- A fixed piston on which a compressor's intake valve slides up and down. Control air passes through it and lifts the valve shut.
- Datum: the top of the housing's pedestal, z up. Control air arrives in the middle of the pedestal, in a hole tapped M16 x 1.5, 12.5 mm deep. It enters from the hole's side, from z = -10 downward.
- The valve is aluminium with a 50 mm bore. When open, the bore's mouth is at z = 0 and its roof at z = 60. It rises 35 mm to close.
- A slender spring, 10.2 mm outside and 260 long when free, pushes up on the roof. It needs 55 mm when the valve is open.
- A tube of 8.4 mm hangs 42 mm down from the roof, inside the spring.
- Control air is at 5.5 bar, 15 at most. Little may leak past, yet the valve must move under a few newtons, also when warm.
- Fitted from above, through the intake mouth. Yearly need: 3,000.

The guide must seal air and still let a very light valve slide. I turn it from brass, 49.92 mm across, which leaves 0.08 mm in the valve's bore. Aluminium grows more than brass as both warm up, so the fit doesn't tighten.

A PTFE piston ring does the sealing. Its groove leaves 0.3 mm behind the ring, so the ring floats and can't wedge the valve. It sits at z = 50. With the valve fully raised the bore's mouth is at z = 35, so the ring stays inside.

The body is 58 mm high, 2 mm short of the open valve's roof. A pocket of 11.5 mm from z = 5 upward gives the spring its 55 mm and keeps its lower part straight. A 6 mm hole feeds air into the pocket.

An M16 x 1.5 spigot holds the guide, and the control air presses it down onto the pedestal. The air does so only while it holds the valve shut, and it could creep up a dry thread, so the spigot is set with a locking thread sealant. Two 5 mm holes in the top take a pin spanner.

CAD program (build123d, mm):

```python
"""Poppet guide."""

from build123d import *

M16F = (16, 1.5)
NZ = (0, 0, -1)
DRILL_POINT = 0.3  # of its diameter
LEAD_IN = 1
RELIEF = (2.3, 2.5)
ON_END = (Align.CENTER, Align.CENTER, Align.MIN)
DOWEL_D = 8
GUIDE_D, GUIDE_H, GUIDE_FLOOR, GUIDE_POCKET, GUIDE_AIR_D = 50, 58, 5, 11.5, 6
GUIDE_PINS, GUIDE_SPIGOT, PISTON_PLAY = (34, 5, 6), 10, 0.08  # for a pin spanner: circle, diameter, depth
GUIDE_RING, GUIDE_RING_Z, GROOVE_PLAY = (GUIDE_D, 2, 3), 50, 0.1  # PTFE piston ring: outside diameter, thickness, width
GUIDE_RING_BACK = 0.3  # room behind the ring, so that it floats and never binds the poppet when hot


def seat(at, way, out=0):
    """A place whose z points along way, out further on."""
    return Location(Plane(Vector(at) + Vector(way) * out, z_dir=way))


def turned(*points):
    """The body of a half section, given as (diameter, z)."""
    with BuildPart() as body:
        with BuildSketch(Plane.XZ):
            with BuildLine():
                Polyline(*[(d / 2, z) for d, z in points], close=True)
            make_face()
        revolve(axis=Axis.Z)
    return body.part


def barrel(d, low, high, mode=Mode.ADD, top_d=None):
    """Adds a round step about z to the piece that is being built, or bores one; with top_d it is a cone."""
    with Locations((0, 0, low)):
        if top_d is None:
            Cylinder(d / 2, high - low, align=ON_END, mode=mode)
        else:
            Cone(d / 2, top_d / 2, high - low, align=ON_END, mode=mode)


def bore(d, low, high, top_d=None):
    barrel(d, low, high, Mode.SUBTRACT, top_d)


def recess(root, low, high, outside=200):
    """Turns a groove in the piece that is being built."""
    add(turned((root, low), (outside, low), (outside, high), (root, high)), mode=Mode.SUBTRACT)


def rims(*circles):
    """The round edges about z of the piece that is being built, each given as (diameter, z)."""
    return [edge for edge in edges().filter_by(GeomType.CIRCLE) if any(abs(2 * edge.radius - d) + abs(edge.arc_center - Vector(0, 0, z)) < 1e-4 for d, z in circles)]


def core_d(thread):
    return thread[0] - thread[1]


def drills(holes):
    """The metal that holes take away. A hole is its mouth, its way and its steps: (diameter or thread, depth)."""
    bodies = []
    for at, way, *steps in holes:
        outline, start, core, drilled = [(0, 0)], 0, None, False
        for size, depth in steps:
            d = size[0] if isinstance(size, tuple) else size
            cone = DRILL_POINT * (outline[-1][0] - d) if drilled else 0  # a drill leaves its point
            drilled = d < DOWEL_D or d < 26 and (d == core or depth - start >= 3 * d)
            outline, start, core = outline + [(d, start + cone), (d, depth)], depth, core_d(size) if isinstance(size, tuple) else None
        point = DRILL_POINT * d if d < 26 and d == min(p[0] for p in outline[1:]) else 0
        bodies.append(seat(at, way) * turned(*outline, (0, start + point)))
    return bodies


def pin_holes(circle, d, deep, z):
    return [((way * circle / 2, 0, z), NZ, (d, deep)) for way in (1, -1)]


def ring_groove(ring, z, back=0):
    """Root and ends of the groove for a PTFE ring."""
    outside, thick, wide = ring
    return outside - 2 * (thick + back), z - (wide + GROOVE_PLAY) / 2, z + (wide + GROOVE_PLAY) / 2


d = GUIDE_D - PISTON_PLAY
with BuildPart() as guide:
    barrel(d, 0, GUIDE_H)
    barrel(M16F[0], -GUIDE_SPIGOT, 0)
    chamfer(rims((d, GUIDE_H), (M16F[0], -GUIDE_SPIGOT)), LEAD_IN)
    recess(M16F[0] - RELIEF[0], -RELIEF[1], 0)
    recess(*ring_groove(GUIDE_RING, GUIDE_RING_Z, GUIDE_RING_BACK))
    bore(GUIDE_POCKET, GUIDE_FLOOR, GUIDE_H)
    bore(GUIDE_AIR_D, -GUIDE_SPIGOT, GUIDE_FLOOR)
    add(drills(pin_holes(*GUIDE_PINS, GUIDE_H)), mode=Mode.SUBTRACT)

result = guide.part
```
